This part carries one motor of a 5-inch quadcopter. From the centre of the frame, the motor axis is at (88.6, 73.3) mm, with M3 holes 16 to 19 mm apart and a shaft end that needs clearance. Two flat plates clamp the inner end, with M3 screws at (10, 10) and (10, 24.3); the first may move to (15.25, 15.25). The screw at (10, 10) must stay in place when the part is changed. Three more such parts fill the other quadrants, mirrored left to right, so nothing may cross x = 0 or y = 0. The motor pulls up with 15 N, and a crash knocks it with 100 N. The mass limit is 15 g. The workshop cannot cut carbon- or glass-fibre sheet. It makes 1,200 a year.

Bending from the 100 N knock decides the section. The arm is 6 mm thick and grows from 8 mm wide at the neck to 13.3 mm at 82 mm from the motor, where the stress is 100 × 82/(13.3 × 6²/6) = 103 MPa. Aluminium would bear that but weigh about 26 g. Phenolic laminate weighs about 13 g and carries the 15 MPa of full thrust. At 5 mm thick I would expect it to break near 94 N, 6 N short of the knock; at 6 mm that rises to 94 × 6²/5² = 135 N. Carbon, cut elsewhere to the same shape, would hold too, but the workshop can cut the laminate itself.

The arm is routed flat and has no upper or lower side, so turning it over gives the mirrored corner. A 3.2 mm fork, open toward the frame's centre, lets it slide off the inner screw. Four radial slots cover the motor patterns, with shoulders on the pad to keep material outside them. The pointed tip reaches 29 mm past the motor axis.

The part in OpenSCAD (millimetres):

```openscad
/*
Arm. One shape for all four corners: two are turned over.

The origin is on the motor axis, not at the frame's centre, and x runs outward along the arm.
*/

$fn = 96;
CORNER_STEPS = 16;  // facets of each rounded corner
EPS = 0.1;

MOTOR_DIAGONAL = 230;
MOTOR_BEARING = 39.6;  // of a motor axis, from the cross axis
ARM_ANGLE = 37.5;  // of an arm's centre line
MOTOR_X = MOTOR_DIAGONAL / 2 * cos(MOTOR_BEARING);
MOTOR_Y = MOTOR_DIAGONAL / 2 * sin(MOTOR_BEARING);
SMALL_STACK = 20;  // standard 20 x 20 flight stack, M3
LARGE_STACK = 30.5;  // standard 30.5 x 30.5 flight stack, M3
MIDDLE_POST = [10, 24.3];
M3_CLEAR = 3.2;
ARM_T = 6;  // at 5, the laminate would break just short of a crash's knock
ARM_POINT = [30.4, 0, 0.7];
PAD_HALF = [[18, 4.8, 60], [7.2, 10.6, 3], [0, 8.9, 16], [-7.3, 10.7, 2.5], [-18.6, 3.6, 27]];
MOTOR_PATTERN = [16, 19];  // standard motor base: M3 holes 16 to 19 across
SHAFT_HOLE = 8;
TIP_WINDOW = [[9.3, -4.6, 1.1], [22.8, 0, 1.1], [9.3, 4.6, 1.1]];
ROOT_PLAY = 0.05;  // to each centre plane, where the four roots meet and back each other up in a knock
ROOT = [[16.9, 24.3, 6], [6.3, 31.4, 3.6], [6, 15.6, 16],
        [ROOT_PLAY, 7, 1], [ROOT_PLAY, ROOT_PLAY, 0], [10.5, ROOT_PLAY, 1]];  // the faces that meet
FORK_TIP_R = 0.6;

// A point of the frame in the arm's own coordinates.
function on_arm(x, y) =
    let (dx = x - MOTOR_X, dy = y - MOTOR_Y)
    [dx * cos(ARM_ANGLE) + dy * sin(ARM_ANGLE),
     dy * cos(ARM_ANGLE) - dx * sin(ARM_ANGLE)];

INNER_SCREW = on_arm(SMALL_STACK / 2, SMALL_STACK / 2);
ARM_HOLES = [on_arm(MIDDLE_POST[0], MIDDLE_POST[1]),
             on_arm(LARGE_STACK / 2, LARGE_STACK / 2)];

function unit(v) = v / norm(v);

// The arc that rounds corner p, between its neighbours.
function rounded(before, p, after, r) =
    let (
        a = unit(before - p),
        b = unit(after - p),
        half = acos(a * b) / 2,
        centre = p + unit(a + b) * r / sin(half),
        from = p + a * r / tan(half) - centre,
        start = atan2(from[1], from[0]),
        sweep = sign(a[1] * b[0] - a[0] * b[1]) * (180 - 2 * half)
    )
    [for (i = [0:CORNER_STEPS])
        let (t = start + sweep * i / CORNER_STEPS)
        centre + r * [cos(t), sin(t)]];

function xy(c) = [c[0], c[1]];

// A face through corners [x, y, radius].
module profile(corners) {
    n = len(corners);
    polygon([
        for (i = [0:n - 1])
            let (c = corners[i])
            each c[2] > 0
                ? rounded(xy(corners[(i + n - 1) % n]), xy(c), xy(corners[(i + 1) % n]), c[2])
                : [xy(c)]
    ]);
}

module slot(from, to, width) {
    hull()
        for (p = [from, to])
            translate(p) circle(d = width);
}

root = [for (c = ROOT) let (p = on_arm(c[0], c[1])) [p[0], p[1], c[2]]];
other_half = [for (i = [len(PAD_HALF) - 1:-1:0])
    [PAD_HALF[i][0], -PAD_HALF[i][1], PAD_HALF[i][2]]];
outline = concat([ARM_POINT], PAD_HALF, root, other_half);

module blank() {
    // The fork is open toward the centre: the arm slides off its stack screw
    offset(r = FORK_TIP_R) offset(delta = -FORK_TIP_R)
        difference() {
            profile(outline);
            slot(on_arm(0, 0), INNER_SCREW, M3_CLEAR);
        }
}

module openings() {
    circle(d = SHAFT_HOLE);
    for (angle = [45:90:315])
        rotate(angle)
            slot([MOTOR_PATTERN[0] / 2, 0], [MOTOR_PATTERN[1] / 2, 0], M3_CLEAR);
    profile(TIP_WINDOW);
    for (p = ARM_HOLES)
        translate(p) circle(d = M3_CLEAR);
}

difference() {
    linear_extrude(height = ARM_T) blank();
    translate([0, 0, -EPS])
        linear_extrude(height = ARM_T + 2 * EPS) openings();
}
```
